- Covers one flat side of a gripper's head and leaves a metal accessory pad accessible.
- Datum: gripper axis, rear face Z 0, panel facing +X.
- Frame: flat face at X 24.8, with 1.5 mm holes at Y 7.8, Z 61.5 and Y -7.8, Z 84.
- Accessory pad: 10.2 mm wide, from Z 59 to 82, front end fully round, standing to X 26.4, and to X 27 over its rear 1.5 mm.
- Neighbouring covers: 1.6 mm thick, fitted after the panel. The field between them is 35.8 mm wide at Z 48.3 and 31.2 mm at Z 88.2.
- Palm rim closes the front at Z 88.2.
- Soft joint ring closes the rear at Z 48.3. Its spigot, 57 mm across, reaches to Z 50.5 inside the panel and is lightly squeezed by it.
- The head's radius is 30 mm at Z 48.3 and 29.2 mm at Z 88.2.
- Accessories load the pad, not this cover.
- Indoors; 3,000 a year.

Since accessories bolt to the pad, the panel only has to stay put and look level with it. I mould it in PC-ABS, about 1.5 mm thick over the flat, so that its face lies within about 0.2 mm of the pad's main face. It stands slightly proud toward the rear, so an accessory's foot must be no wider than the pad.

The window follows the pad with 0.12 mm all round. Two 1.6 mm pegs press into the frame's 1.5 mm holes. They stand at opposite corners, which fixes position and angle. Small lands round them bear on the frame, and the rest of the back stays 0.1 mm clear.

Tongues 1 mm thick run along both sides from Z 52 to 80 and reach under the neighbouring covers. Once those are on, the panel can't lift even if a peg loosens. The side and front edges keep a 0.1 mm seam to the field; the rear edge rests on the soft joint ring.

The part in FreeCAD (millimetres):

```python
"""Front panel."""

import math

import FreeCAD as App
import Part
from FreeCAD import Vector

LEAD_IN = 0.3
BODY_R = 30
WALL = 1.6
SEAM = 0.1
DRAFT = 0.6  # of walls
PALM_Z = 92
HEAD_Z, HEAD_TAPER = 48.3, 1.15
PANEL_TOP = 88.2
PANEL_HALF = (17.9, 15.6)  # at the joint ring, at the palm
TONGUE_W, TONGUE_T, TONGUE_Z = 1.2, 1, (52, 80)
FLAT_X, FLAT_Z = 26.6, 58.4
STEP_ANGLE, STEP_H, BLEND_ANGLE, BLEND_R = 50, 0.6, 23, 125
PEG_D = 1.6
PEG_L = 1.5
PANEL_PEGS = ((7.8, 61.5), (-7.8, 84))
FRAME_FLAT = 24.8
PAD_X = 26.4
PAD_W = 10.2
PAD_Z = (59, 82)

X, Y, Z = Vector(1, 0, 0), Vector(0, 1, 0), Vector(0, 0, 1)


def tan(degrees):
    return math.tan(math.radians(degrees))


def prism(half, *corners):
    """A polygon of (X, Z) corners, extruded to both sides."""
    points = [Vector(x, -half, z) for x, z in corners]
    return Part.Face(Part.makePolygon(points + points[:1])).extrude(Y * (2 * half))


def peg(y, z):
    """A moulded peg that points inwards, and is pressed into a drilled hole of the head frame."""
    r = PEG_D / 2
    shank = Part.makeCylinder(r, 0.3 + PEG_L - LEAD_IN, Vector(FRAME_FLAT + 0.3, y, z), -X)
    tip = Part.makeCone(r, r - LEAD_IN, LEAD_IN, Vector(FRAME_FLAT + LEAD_IN - PEG_L, y, z), -X)
    return shank.fuse(tip)


def head_r(z):
    return BODY_R - (z - HEAD_Z) * tan(HEAD_TAPER)


def head_cone(inset, z0, z1):
    """A slice of the head's cone, with its seam at the back."""
    cone = Part.makeCone(head_r(z0) - inset, head_r(z1) - inset, z1 - z0, Vector(0, 0, z0))
    return cone.rotated(Vector(), Z, 180)


def head_skin():
    """The head's outside: a slight cone with a flat that ends in a step and a crowned blend."""
    front = FLAT_X - (PALM_Z - FLAT_Z) * tan(DRAFT)
    blend = Part.makeCylinder(BLEND_R, 40, Vector(BLEND_R, 0, -20)).rotated(Vector(), Z, 180)
    blend = blend.rotated(Vector(), Y, -BLEND_ANGLE).translated(Vector(FLAT_X + STEP_H, 0, FLAT_Z))
    blend = blend.common(prism(25, (FLAT_X - 2, FLAT_Z + 2 / tan(STEP_ANGLE)), (FLAT_X + 10, FLAT_Z - 10 / tan(STEP_ANGLE)),
                               (FLAT_X + 10, 40), (FLAT_X - 2, 40)))
    flat = prism(20, (FLAT_X + 9 * tan(DRAFT), FLAT_Z - 9), (32, FLAT_Z - 9), (32, PALM_Z), (front, PALM_Z))
    return head_cone(0, HEAD_Z, PANEL_TOP).cut(flat.cut(blend))


def head_room():
    """The room inside the head covers."""
    seat = FRAME_FLAT + SEAM
    return head_cone(WALL, HEAD_Z - 1, PANEL_TOP).cut(
        prism(20, (seat, PALM_Z), (seat, FLAT_Z + 0.7), (seat + 4.4, FLAT_Z - 8), (seat + 4.4, PALM_Z)))


def panel_field(grow, z0=HEAD_Z - 1, z1=PANEL_TOP):
    """The field between two slot covers, facing +X."""
    def half(z):
        return PANEL_HALF[0] + (PANEL_HALF[1] - PANEL_HALF[0]) * (z - HEAD_Z) / (PANEL_TOP - HEAD_Z) + grow

    points = [Vector(18, y, z) for y, z in ((-half(z0), z0), (half(z0), z0), (half(z1), z1), (-half(z1), z1))]
    return Part.Face(Part.makePolygon(points + points[:1])).extrude(X * 16)


def pad_outline(grow, x):
    """An accessory pad seen from outside: across, Z."""
    half = PAD_W / 2 + grow
    shoulder = PAD_Z[1] - PAD_W / 2
    left, right = Vector(x, -half, shoulder), Vector(x, half, shoulder)
    sides = Part.makePolygon([right, Vector(x, half, PAD_Z[0] - grow), Vector(x, -half, PAD_Z[0] - grow), left])
    top = Part.Arc(left, Vector(x, 0, PAD_Z[1] + grow), right).toShape()
    return Part.Face(Part.Wire(sides.Edges + [top]))


# tongues: they lie under the slot covers
tongues = head_cone(WALL - 0.6, *TONGUE_Z).common(panel_field(-SEAM))
tongues = tongues.fuse(head_cone(WALL + SEAM, *TONGUE_Z).common(panel_field(TONGUE_W)))
tongues = tongues.cut(head_cone(WALL + SEAM + TONGUE_T, HEAD_Z, PALM_Z))
tongues = tongues.cut(panel_field(-WALL))

panel = head_skin().common(panel_field(-SEAM, z1=PANEL_TOP - SEAM))
panel = panel.cut(head_room())
panel = panel.fuse(tongues)
# lands that bear on the frame
lands = [Part.makeCylinder(PEG_D, 3 * SEAM, Vector(FRAME_FLAT, y, z), X) for y, z in PANEL_PEGS]
panel = panel.multiFuse(lands + [peg(y, z) for y, z in PANEL_PEGS])
panel = panel.cut(pad_outline(0.12, PAD_X - 5).extrude(X * 10))

result = panel.removeSplitter()
Part.show(result)
```
